At the drive end of a small screw-driven slide, this plate closes the frame and holds the screw's fixed bearing. Positions are (x, y) from the frame's corner, z outward from its end face, in mm.
- Frame end: x -60 to 0, y -75 to 0, with M4 threads at (-6, -13), (-6, -45) and (-54, -45).
- Bearing 625 (5 x 16 x 5) at (-29, -64); the frame's hole there is 14.5. The pulley's hub, 8 across, passes through.
- Two 8 mm rods end at z 2, at (-9, -60) and (-49, -60), tapped M4. They must be tied to the plate.
- Motor behind the frame at (-44, -22), M3 threads at x ±11 from it; its 13.5 pinion passes through. It must shift 0.5 each way toward the bearing to tension the belt.
- A pulley 48 across turns round the bearing's axis from z 9.5 up.
- Screw thrust: up to 123 N, both ways.
- 2,400 a year.

Bearing, rods and motor must agree in position, so I mill their seats from one side in one set-up. The plate is 6061 aluminium, 6 thick, faced afterwards and anodised black.

The bearing's seat is 5 deep and 0.01 tight. A 13 mm hole leaves a lip 1 mm thick over the outer ring, while the frame's smaller hole backs the other face, so thrust is held both ways. Sheared through the lip, 123 N make 123/(π × 16 × 1) = 2.4 MPa.

The rods enter 2 mm deep pockets of 8.1 and so pilot the plate. Their screws are countersunk, because the large pulley sweeps over them. The three frame screws lie outside it and keep ordinary heads.

The motor's screws pass slots 1 mm longer than wide, turned along the line between motor and bearing. The pinion passes its hole with 0.5 all round. One edge carries a small rounded notch.

CAD program (CadQuery, mm):

```python
"""End plate."""

import math
import cadquery as cq

MOTOR_PITCH = 22
MODULE_W = 60
MODULE_D = 75
END_PLATE_T = 6
SCREW_AT, MOTOR_AT, RODS_AT = (-29, -64), (-44, -22), [(-9, -60), (-49, -60)]
ROD_D = 8
PINION_FLANGE = 13.5
PLATE_SCREWS = [(-6, -13), (-6, -45), (-54, -45)]
ROD_END = 2
MOTOR_SCREWS = [(MOTOR_AT[0] + side * MOTOR_PITCH / 2, MOTOR_AT[1]) for side in (-1, 1)]
CLEAR = {3: 3.4, 4: 4.5, 5: 5.5, 8: 9}
ROD_SINK = 9
BEARING_FIT = 0.01

slant = math.degrees(math.atan2(SCREW_AT[1] - MOTOR_AT[1], SCREW_AT[0] - MOTOR_AT[0]))
bearing_d = 16 - BEARING_FIT

notch = (
    cq.Workplane("XY")
    .box(10, 9, END_PLATE_T, centered=(True, True, False))
    .edges("|Z")
    .fillet(3.5)
    .translate((0, -30.5, 0))
)

plate = (
    cq.Workplane("XY")
    .box(MODULE_W, MODULE_D - 2, END_PLATE_T, centered=False)
    .translate((-MODULE_W, -MODULE_D, 0))
    .cut(notch)
)

# bearing 625
plate = (
    plate.pushPoints([SCREW_AT])
    .circle(bearing_d / 2)
    .cutBlind(5)
    .faces("<Z")
    .edges(cq.selectors.RadiusNthSelector(-1))
    .chamfer((16.6 - bearing_d) / 2)
)

# the rods pilot the plate, and tie the frame's two ends together
rod_ends = cq.Workplane("XY").pushPoints(RODS_AT).circle((ROD_D + 0.1) / 2).extrude(ROD_END)
plate = plate.cut(rod_ends)

plate = (
    plate.faces(">Z")
    .workplane(origin=(0, 0, 0))
    .pushPoints([SCREW_AT])
    .hole(13)
    .pushPoints(RODS_AT)
    .cskHole(CLEAR[4], ROD_SINK, 90)
    .pushPoints([MOTOR_AT])
    .hole(PINION_FLANGE + 1)
    .pushPoints(PLATE_SCREWS)
    .hole(CLEAR[4])
    .pushPoints(MOTOR_SCREWS)
    .slot2D(1 + CLEAR[3], CLEAR[3], slant)
    .cutBlind(-END_PLATE_T)
)

result = plate
```
